Backup cells sit inside a sheet-steel box on the robot's base, and a dealer changes them from outside. Please draw the lid that closes their opening and carries them, so that both come out together.

Take the centre of the opening as datum. It is 44 mm wide and 64 mm high. Four M4 nuts sit in the wall around it, 55 mm apart across and 78 mm up. The flat wall ends 33.5 mm to one side and 36 mm to the other, and extends at least 53 mm up and down. Two cells of 19 g each hang behind the lid in a clamp, held by two M3 screws from outside, one above the other and 22 mm apart on the centreline.

It must keep dust out and make electrical contact with the box through its screws. Quantity: 300 a year.

The load is a few tens of grams, so handling and a flat fit decide the lid. I cut it by laser from 2 mm DC01, which stays flat between screws 78 mm apart.

At 66 × 90 mm it overlaps the opening by 11 mm at the sides and 13 mm above and below, and stays 0.5 mm inside the nearer end of the wall. The M4 holes are 4.5 mm. At the sides they keep 5.5 − 2.25 = 3.25 mm of metal to the edge.

Two 3.4 mm holes on the centreline take the clamp's screws, so the cells leave the box with the lid. The corners have a 4 mm radius, and tumbling takes the burr off the edges. The sheet is powder-coated, so serrated washers under the M4 heads cut through to bare steel for the earth contact.

The part in CadQuery (millimetres):

```python
"""Battery panel."""

import cadquery as cq

CLEAR = {3: 3.4, 4: 4.5, 5: 5.5, 6: 6.6, 8: 9, 16: 17.5}
SHEET = 2
PANEL = dict(size=(66, 90), holes=(55, 78))
CLAMP_SCREWS = 22


panel = (
    cq.Workplane("XY")
    .rect(*PANEL["size"])
    .extrude(SHEET)
    .edges("|Z")
    .fillet(4)
    .faces(">Z")
    .workplane(origin=(0, 0, SHEET))
    .rarray(*PANEL["holes"], 2, 2)
    .hole(CLEAR[4])
    .faces(">Z")
    .workplane(origin=(0, 0, SHEET))
    .pushPoints([(0, -CLAMP_SCREWS / 2), (0, CLAMP_SCREWS / 2)])
    .hole(CLEAR[3])
)

result = panel
```
